Each hood of a small roller swings on two hinges at the end of the body. This part gives the hinges a seat on the body's end wall.

- Datum: the wall's inside face (Y = 0), the machine's middle (X = 0) and the hinges' seat (Z = 0).
- Wall: steel, 8 mm, flat to X = ±245. It is upright at one end of the machine and leans 4° at the other; one part must suit both.
- Hinges: 68 mm wide at X = ±122, standing on the seat from Y = 19 to 73.
- Their M8 screws come from above at X = ±104.5 and ±139.5, Y = 62, and reach 9 mm below the seat. Nobody can hold a nut underneath.
- Load: 1 kN up or down at the hinges, with shaking.
- Outdoor use, mud.
- 400 a year.

With no access for nuts, the plate itself must hold the thread. I take 9.53 mm S235, so the screws' full 9 mm engages, a little over one diameter of M8.

The shape is a plain rectangle, 330 x 78 mm, laser-cut, with four tapped holes. It reaches 9 mm past the outer hinge edges and 5 mm past their inner ends, so each hinge leaf is supported over its whole foot. One long edge is welded to the wall. On the leaning wall a square-cut edge opens by only 9.5 x tan 4° = 0.7 mm, which the weld fills, so both ends use the same part.

Taken at the screws, 1 kN bends the root by 1,000 x 62 / (330 x 9.53² / 6) = 12 MPa. No rib or fold is needed. The two free corners are rounded by 10 mm, because hands reach in here.

The part in build123d (millimetres):

```python
"""Hinge shelf. Here Z = 0 is its underside; the hinges' seat is its top, at Z = 9.53."""

from math import atan2, cos, tan
from build123d import *

T10 = 9.53
SHELF = (165, 78)
HOOD_SETBACK = 4
HINGE_X = 122
HINGE_BOLTS = 35
HINGE_AT = (18, 4)
LEAF_Y = 40


def outline(points, inset=0):
    """A face through (x, y) or (x, y, corner radius), counter-clockwise; inset moves all its edges inward."""
    tips = [Vector(p[0], p[1]) for p in points]
    edges, ends = [], []
    for k, tip in enumerate(tips):
        a, b = (tip - tips[k - 1]).normalized(), (tips[(k + 1) % len(tips)] - tip).normalized()
        turn = atan2(a.cross(b).Z, a.dot(b))
        inward = Vector(-a.Y - b.Y, a.X + b.X).normalized()
        tip += inward * (inset / cos(turn / 2))
        way = 1 if turn > 0 else -1
        r = max(points[k][2] - way * inset, 0) if len(points[k]) > 2 else 0
        back = r * tan(abs(turn) / 2)
        ends.append((tip - a * back, tip + b * back))
        if back > 1e-6:
            edges.append(Edge.make_three_point_arc(ends[-1][0], tip + inward * (way * r * (1 / cos(turn / 2) - 1)), ends[-1][1]))
    edges += [Edge.make_line(ends[k - 1][1], ends[k][0]) for k in range(len(ends)) if (ends[k - 1][1] - ends[k][0]).length > 1e-6]
    face = Face(Wire(edges))
    return face if face.normal_at().Z > 0 else -face


def both_sides(points):
    """The right half of an outline, from the bottom up, and its mirror image."""
    return [*points, *((-p[0], *p[1:]) for p in reversed(points) if p[0])]


def pull(plane, points, depth, mode=Mode.ADD):
    """Extrudes an outline from a plane."""
    extrude(plane * outline(points), depth, dir=plane.z_dir, mode=mode)


def bores(places, d, depth, plane=Plane.XY):
    """Flat-bottomed holes from a plane, against its normal."""
    add([Solid.make_cylinder(d / 2, depth, Plane(plane.from_local_coords(p), z_dir=-plane.z_dir)) for p in places], mode=Mode.SUBTRACT)


with BuildPart() as shelf:
    pull(Plane.XY, both_sides([(SHELF[0], 0), (SHELF[0], SHELF[1], 10)]), T10)
    bores([(s * HINGE_X + b * HINGE_BOLTS / 2, HOOD_SETBACK + HINGE_AT[0] + LEAF_Y) for s in (1, -1) for b in (1, -1)], 8, T10, Plane.XY.offset(T10))

result = shelf.part
```
